A robot's turntable needs an end stop that still allows more than one turn, so its stop pin pushes a loose slider along a straight channel into a crush block; design that slider, 300 a year. From the middle of the channel's floor, with x toward the turning axis, y along the channel and z up: the channel is 82 mm wide and 40 deep, a cover lies over it where x is below -3, and the blocks' faces stand at y = ±146. The 56 mm pin circles at 314 mm radius about x = 320, ends at z = 59, and must load the block when its centre is 38 mm past the middle, either way. Above the channel a wall stands at x = 60, and the turntable passes at z = 93. The pin pushes with up to 135 kN in a crash, amid steel dust and coolant mist, and the slider must survive.

The pin passes above the channel, so the slider is a flat foot with a tooth. The foot is 80 x 120 x 39 mm, with 1 mm play to each wall and under the cover, which stops it tipping.

The tooth is 40 mm square and 90 high, 3 below the turntable, and overlaps the pin by 31 mm. It stands from x = 0 to 40, because the pin's centre crosses between x = 6 and 36 and so always meets a flat; this also clears the cover's edge. From the tooth's struck face to the foot's far end is 20 + 60 = 80 mm, which puts the pin at 38 when the block is reached.

The load acts 35.5 mm above the root: 135 kN x 35.5 / (40³ / 6) = 450 MPa. Mild steel would bend, so I use tempered 42CrMo4, good for about 650. But in a sharp root, even a cutter's 1 mm radius would let the stress peak at about three times 450 MPa, and a crash could start a crack. So the root has a 10 mm radius along both struck faces: that brings the peak down to about 1.44 x 450 = 650 MPa, and ends at z = 49, 10 below the pin. It is sawn from 80 x 90 bar and the tooth milled, with no hardening afterwards to warp it. Blackening limits rust.

The part in CadQuery (millimetres):

```python
"""Stop dog."""

import cadquery as cq

DOG = (80, 120, 39)
DOG_TOOTH = (40, 40, 90)
ROOT_R = 10  # along both struck faces, so that a crash starts no crack

foot_y = DOG[1] / 2
tooth_y = DOG_TOOTH[1] / 2

# drawn with the foot under it, to round the root between them
tooth = (
    cq.Workplane("YZ")
    .moveTo(-foot_y, 0)
    .lineTo(foot_y, 0)
    .lineTo(foot_y, DOG[2])
    .lineTo(tooth_y + ROOT_R, DOG[2])
    .tangentArcPoint((tooth_y, DOG[2] + ROOT_R), relative=False)
    .lineTo(tooth_y, DOG_TOOTH[2])
    .lineTo(-tooth_y, DOG_TOOTH[2])
    .lineTo(-tooth_y, DOG[2] + ROOT_R)
    .tangentArcPoint((-tooth_y - ROOT_R, DOG[2]), relative=False)
    .lineTo(-foot_y, DOG[2])
    .close()
    .extrude(DOG_TOOTH[0])
)

dog = cq.Workplane("XY").box(*DOG, centered=(True, True, False)).union(tooth)

result = dog
```
